- Job: the cockpit floor of a toy tracked vehicle. It also carries the nose and the front of the seat.
- Axes: x rearward, y from the middle, z up.
- Held by two upright snap pins at x 52, y ±8. They rise from z 0 and suit 7.8 mm of material, with 4.9 mm holes and counterbores 6.2 x 0.8 mm.
- Nose: a strut 7.8 mm thick in y, held by a cross axle (4.7 mm, arms 1.8 mm, 15.8 mm long) along y at x 0.9, z 3.7. The axle's arms lean 35 degrees. The nose must not tip.
- Seat: an axle along y at x 21, z 13. The seat leaves a slot 2.8 mm wide at y 0. Its upper end is held in the hull by an axle along y at x 44, z 44.
- Room: y ±48 between the tracks, and above z -0.3. The cockpit's sills hang over x 44, y ±24, down to about z 19.
- Load: the toy lifted by its nose, 5.4 N.
- At least two free upright pin holes for a child's additions.
- 50,000 a year.

Gripped at the top of its strut, the nose loads the floor 60 mm ahead of the pins: 5.4 x 60 = 324 N mm. The plate is 1.3 mm thick and 56.4 mm wide at the rear, so alone it sees 324 / 15.9 mm³ = 20 MPa. ABS bears that, but the plate would sag. Two keels about 2 mm thick run underneath from the nose to the pins. The pins stand in one line and are not left to hold the moment alone: the seat props the floor. Its line from axle to axle passes 30 mm from the pins, so it bears 324 / 30 = 11 N.

At the front the keels meet a fork. Its lugs are 8.0 mm apart round the 7.8 mm strut, and their cross bores lean with the axle, so the nose cannot tip. The plate drops 4.6 mm from x 40 forward to meet the fork.

Two feet fill the 7.8 mm over the pins. The seat's axle runs in a 4.9 mm hole in a single lug, 2.6 mm thick at its foot and 2.3 mm at the hole, to suit the slot. Bosses at x 44, y ±24 give the free upright holes. The sills hang over them, so a pin must go in from below. These holes are 9.3 mm deep, 1.5 mm more than the pins suit: under an upper counterbore of 0.8 mm a pin's lips would stay squeezed in the hole and never catch. The upper counterbores are therefore 2.3 mm deep, and the lips spring out in them. Arms behind the bosses add two blind holes facing rearward, but these are plain and 6 mm deep, too shallow for a pin to go home.

Injection moulding makes it in one piece. The parting follows the plate, and slides form the holes that lie across.

CAD program (CadQuery, mm):

```python
"""Floor. Drawn where it lies in the hull."""

import math
import cadquery as cq

U = 8  # hole pitch
THICK = 7.8  # a piece of one module, along its holes
WIDE = 7.4  # a beam, across its holes
HOLE, HOLE_LAND = 4.9, 2.4  # pin hole of the system; it is straight this far to each side of its middle
CBORE, CBORE_DEEP = 6.2, 0.8
DRAFT = 0.8
BEAM_RING = 7.3
PLAY = 0.06
AXLE, AXLE_ARM = 4.7, 1.8  # cross axle of the system
AXLE_GRIP = 0.04  # a cross bore bears only on the tips of one arm and springs oval: an axle slides in with 6 to 20 N
EYE = 7.7  # a boss round a pin hole that stands free
FLOOR_X, FLOOR_TOP, FLOOR_WALL, FLOOR_FILLET = 52, 7.9, 1.3, 0.6
FLOOR_OUTLINE = [(56, 28.2), (40, 28.2), (14, 19.5), (7, 12)]  # x, y of one half
FLOOR_KNEE, FLOOR_DROP = 40, 4.6
FLOOR_BOSS, FLOOR_ARM_HOLE = (44, 24, 12), 6
FLOOR_BOSS_MIDDLE = FLOOR_TOP + (U - FLOOR_WALL) / 2
LUG, STIFFENER, KEEL_Z = 2.6, 2, 0.4
SEAT_FOOT = (21, 13)
NOSE_AT, NOSE_LEAN = (-8.3, 16.8), 35  # x, z of the top of the nose's strut; degrees
SIDES = (-1, 1)


def lean(high):
    """By how much a drafted wall leans over that height."""
    return abs(high) * math.tan(math.radians(DRAFT))


def pin_hole(deep=THICK):
    """A pin hole with both counterbores, about the origin along z: a straight land in the middle, and draft beyond it."""
    half, floor = deep / 2, deep / 2 - CBORE_DEEP
    side = [
        (HOLE / 2, HOLE_LAND),
        (HOLE / 2 + 2 * lean(floor - HOLE_LAND), floor),
        (CBORE / 2 - 3 * lean(CBORE_DEEP), floor),
        (CBORE / 2, half),
        (CBORE / 2, half + CBORE_DEEP),
        (0, half + CBORE_DEEP),
    ]
    return (
        cq.Workplane("XZ")
        .polyline(side + [(r, -h) for r, h in side[::-1]])
        .close()
        .revolve(360, (0, 0), (0, 1))
    )


def cross_bore(deep):
    """A bore that grips a cross axle, about the origin along z."""
    size, arm = AXLE + PLAY, AXLE_ARM + PLAY
    short = size - PLAY - AXLE_GRIP  # clear of the axle but for two tips
    along = (
        cq.Workplane("XY").circle(size / 2).extrude(deep / 2, both=True)
        .intersect(cq.Workplane("XY").box(2 * size, arm, 2 * deep))
    )
    across = (
        cq.Workplane("XY").circle(short / 2).extrude(deep / 2, both=True)
        .intersect(cq.Workplane("XY").box(arm, 2 * size, 2 * deep))
    )
    return (
        along.union(across)
        .edges("|Z")
        .filter(lambda e: math.hypot(e.Center().x, e.Center().y) < arm)
        .fillet(0.4)
    )


def drafted_rib(y, thick, root, tip):
    """A long rib along x, thick at z = root, that narrows toward z = tip."""
    narrow = thick / 2 - lean(tip - root)
    return (
        cq.Workplane("YZ")
        .polyline([(y - thick / 2, root), (y + thick / 2, root), (y + narrow, tip), (y - narrow, tip)])
        .close()
        .extrude(10 * U, both=True)
    )


NOSE_DOWN = cq.Vector(math.sin(math.radians(NOSE_LEAN)), 0, -math.cos(math.radians(NOSE_LEAN)))
NOSE_TOP = cq.Vector(NOSE_AT[0], 0, NOSE_AT[1])
NOSE_FOOT = NOSE_TOP + NOSE_DOWN * (2 * U)


def floor_line(z):
    """The floor's top, seen from the side and shifted by z."""
    front, rear = FLOOR_OUTLINE[-1][0], FLOOR_OUTLINE[0][0]
    return [(front, FLOOR_TOP - FLOOR_DROP + z), (FLOOR_KNEE, FLOOR_TOP + z), (rear, FLOOR_TOP + z)]


x, y, z = FLOOR_BOSS
(front, low), _, (rear, _) = floor_line(0)
under = FLOOR_TOP - FLOOR_WALL

plan = (
    cq.Workplane("XY")
    .polyline(FLOOR_OUTLINE + [(u, -v) for u, v in FLOOR_OUTLINE[::-1]])
    .close()
    .extrude(2 * U)
    .edges("|Z")
    .filter(lambda e: e.Center().x < FLOOR_OUTLINE[2][0] + 1)
    .fillet(6)
)
part = (
    cq.Workplane("XZ")
    .polyline(floor_line(-FLOOR_WALL) + floor_line(0)[::-1])
    .close()
    .extrude(4 * U, both=True)
    .intersect(plan)
)

for way in SIDES:
    # keel from the fork to the foot
    keel_y = -way * (THICK + LUG + 0.2) / 2
    keel = (
        cq.Workplane("XZ")
        .polyline(
            [(front, KEEL_Z), (SEAT_FOOT[0], KEEL_Z), (FLOOR_X - 2.2, under - 3), (FLOOR_X - 2.2, under + 0.3)]
            + floor_line(0.3 - FLOOR_WALL)[1::-1]
        )
        .close()
        .extrude(U, both=True)
        .intersect(drafted_rib(keel_y, STIFFENER + 0.2, FLOOR_TOP, -U))
    )
    # the long edges where the keel meets the underside of the floor
    part = (
        part.union(keel)
        .edges()
        .filter(lambda e: e.Length() > U and abs(e.Center().y - keel_y) < STIFFENER and e.Center().z > U / 2)
        .fillet(FLOOR_FILLET)
    )

for way in SIDES:
    boss = cq.Workplane("XY", origin=(x, way * y, FLOOR_TOP)).circle(U / 2).extrude(U, taper=DRAFT)
    # rear arm
    arm = (
        cq.Workplane("YZ", origin=(x, way * y, z))
        .moveTo(-WIDE / 2 - 0.1, FLOOR_TOP - z)
        .lineTo(WIDE / 2 + 0.1, FLOOR_TOP - z)
        .lineTo(WIDE / 2, 0)
        .threePointArc((0, WIDE / 2), (-WIDE / 2, 0))
        .close()
        .extrude(rear - x)
    )
    part = part.union(boss).union(arm)
    part = part.cut(pin_hole(U + FLOOR_WALL).translate((x, way * y, FLOOR_BOSS_MIDDLE)))
    # deeper upper counterbore, down to where the lips of a pin from below catch
    part = part.cut(
        cq.Workplane(
            obj=cq.Solid.makeCone(
                CBORE / 2, CBORE / 2 + lean(U), U, pnt=cq.Vector(x, way * y, under + THICK - CBORE_DEEP)
            )
        )
    )
    part = part.cut(
        cq.Workplane("YZ", origin=(rear, way * y, z)).circle(HOLE / 2).extrude(FLOOR_ARM_HOLE, both=True)
    )
    # foot
    foot = (
        cq.Workplane("XY", origin=(FLOOR_X, way * U, under))
        .circle(EYE / 2)
        .extrude(FLOOR_WALL - THICK, taper=DRAFT)
    )
    part = part.union(foot).cut(pin_hole().translate((FLOOR_X, way * U, FLOOR_TOP - THICK / 2)))
    # fork for the nose
    fork = cq.Workplane("XZ", origin=(0, -way * (THICK + LUG + 0.2) / 2, 0))
    ring = fork.moveTo(NOSE_FOOT.x, NOSE_FOOT.z).circle(BEAM_RING / 2).extrude(LUG / 2, both=True)
    web = (
        fork.polyline(
            [
                (NOSE_FOOT.x, KEEL_Z),
                (front + 4, KEEL_Z),
                (front + 4, low),
                (front + 7, low + 0.6),
                (NOSE_FOOT.x, NOSE_FOOT.z + 2.5),
            ]
        )
        .close()
        .extrude(LUG / 2, both=True)
    )
    part = part.union(ring.union(web))

# lug for the seat
lug = (
    cq.Workplane("XZ", origin=(SEAT_FOOT[0], 0, SEAT_FOOT[1]))
    .moveTo(-WIDE / 2 - 0.2, -8.8)
    .lineTo(WIDE / 2 + 0.2, -7.8)
    .lineTo(WIDE / 2, 0)
    .threePointArc((0, WIDE / 2), (-WIDE / 2, 0))
    .close()
    .extrude(U, both=True)
    .intersect(drafted_rib(0, LUG, FLOOR_TOP - FLOOR_DROP, 3 * U))
)
part = part.union(lug)

nose_plane = cq.Plane(origin=NOSE_FOOT, xDir=NOSE_DOWN, normal=(0, 1, 0))
part = part.cut(cq.Workplane(obj=cross_bore(2 * U).val().moved(cq.Location(nose_plane))))
part = part.cut(
    cq.Workplane("XZ", origin=(SEAT_FOOT[0], 0, SEAT_FOOT[1])).circle(HOLE / 2).extrude(THICK / 2, both=True)
)

result = part
```
